We need a bar that keeps a robot's battery down when the machine bounces or rolls over. Take the middle between its two posts, at their top faces, as the datum.

- Posts: tapped M6 on top, at y ±96.
- Battery: 4.8 kg, 175 mm wide in y, its top 7.3 mm below the datum. A foam pad 24 x 156 mm and 10 mm thick is stuck under the bar and is squeezed by 2.7 mm.
- The battery's carrying strap starts 21 mm behind the bar's centre line.
- The bar comes out upward through a hatch 216 mm long in y. The closed lid is 35.7 mm above the datum.

Allow 3 g upward, which is 140 N through the pad. The place is dry. 20 a year.

Stiffness matters more than strength here: if the bar bows by more than the pad's 2.7 mm squeeze, the battery comes loose.

A flat strip of 2 mm aluminium, 32 mm wide, would bow about 10 mm under 140 N and come close to yield. Folding its edges up into a channel 12 mm high brings that down to about 0.2 mm and 30 MPa in the same sheet. So it is 5052, cut by laser and bent twice.

The edges point up, which leaves the underside flat for the pad, and the 24 mm floor between them takes the M6 screw heads. At 32 mm wide the bar clears the strap by 5 mm. It is 212 mm long, which leaves 10 mm beyond each screw's centre and still passes the 216 mm hatch. The two holes are 6.6 mm.

The part in CadQuery (millimetres):

```python
"""Battery bar."""

import cadquery as cq

CLEAR = {3: 3.4, 4: 4.5, 5: 5.5, 6: 6.6, 8: 9}  # clearance holes
THIN, THIN_BEND = 2, 2
PILLAR_Y = 96


def make_battery_bar():
    y = PILLAR_Y + 10
    flat = 12
    bend = THIN_BEND + THIN
    outer = flat + bend
    inner = flat + THIN_BEND
    top = bend + 8
    return (
        cq.Workplane("XZ")
        .moveTo(-outer, top)
        .lineTo(-outer, bend)
        .tangentArcPoint((-flat, 0), relative=False)
        .lineTo(flat, 0)
        .tangentArcPoint((outer, bend), relative=False)
        .lineTo(outer, top)
        .lineTo(inner, top)
        .lineTo(inner, bend)
        .tangentArcPoint((flat, THIN), relative=False)
        .lineTo(-flat, THIN)
        .tangentArcPoint((-inner, bend), relative=False)
        .lineTo(-inner, top)
        .close()
        .extrude(y, both=True)
        .faces("<Z")
        .workplane(origin=(0, 0, 0))
        .pushPoints([(0, -PILLAR_Y), (0, PILLAR_Y)])
        .hole(CLEAR[6])
    )


result = make_battery_bar()
```
